A current collector on a transfer cart must hang beside its wheel, level with the axle. Heights are from the axle's centre. The collector's insulating block is 70 mm wide and 80 mm high, centred at 0, with two M8 threads in its side at +28 and -28 mm. Above, the girder's underside is at +166 mm. A welded lug, 70 mm wide and 20 mm thick, reaches down from it to +126 mm and has two 11 mm holes, 40 mm apart at +141 mm. The girder's bearing seats, just beside, are face-milled after welding, and nothing may then hang below the lug. On two of the four per cart, a limit switch's plate is welded on at -90 mm. The brush presses with about 20 N. 240 a year.

A bracket this long would stand in the face mill's way, so it can't be part of the welded frame. It is a separate bar that is bolted to the lug after machining.

The loads are tiny, and plain S235 flat bar, 70 x 10 mm, is ample. It needs only sawing to 246 mm, drilling and tapping. Its width matches both the block and the lug.

It runs from -90 mm, where the switch plate is welded on, to +156 mm. That leaves 10 mm under the girder for the lug's weld. All four bars have the same length, so there is one piece to stock.

The two upper holes are tapped M10, so the bolts go in through the lug and no nut has to be held. Two 9 mm holes, 56 mm apart, pass the M8 screws into the block, with some play to set the brush.

The model, in FreeCAD:

```python
"""Collector hanger. It is bolted to its lug once the bearing seats are faced."""

import FreeCAD as App
import Part
from FreeCAD import Vector

WHEEL_D = 400
AXLE_Z = WHEEL_D / 2
SEAT_H = 118
SEAT_T = 48
GIRDER_Z = AXLE_Z + SEAT_H + SEAT_T
HOLDER = (80, 80, 70)
HOLDER_PITCH = 56
HANGER_T = 10
HANGER_Z = 110
HANGER_GAP = 10
HANGER_BOLT_D, HANGER_BOLT_PITCH, HANGER_BOLT_DROP = 10, 40, 25
CLEARANCE = {3: 3.4, 4: 4.5, 5: 5.5, 6: 6.6, 8: 9, 10: 11, 12: 13.5, 16: 17.5}
HANGER_HOLES = [(side * HANGER_BOLT_PITCH / 2, GIRDER_Z - HANGER_BOLT_DROP - AXLE_Z) for side in (-1, 1)]

bar = Part.makeBox(HOLDER[2], GIRDER_Z - HANGER_GAP - HANGER_Z, HANGER_T,
                   Vector(-HOLDER[2] / 2, HANGER_Z - AXLE_Z, 0))
holes = [Part.makeCylinder(CLEARANCE[8] / 2, HANGER_T + 2, Vector(0, side * HOLDER_PITCH / 2, -1))
         for side in (-1, 1)]
holes += [Part.makeCylinder(HANGER_BOLT_D / 2, HANGER_T + 2, Vector(x, y, -1))
          for x, y in HANGER_HOLES]
bar = bar.cut(holes)

result = bar
Part.show(result)
```
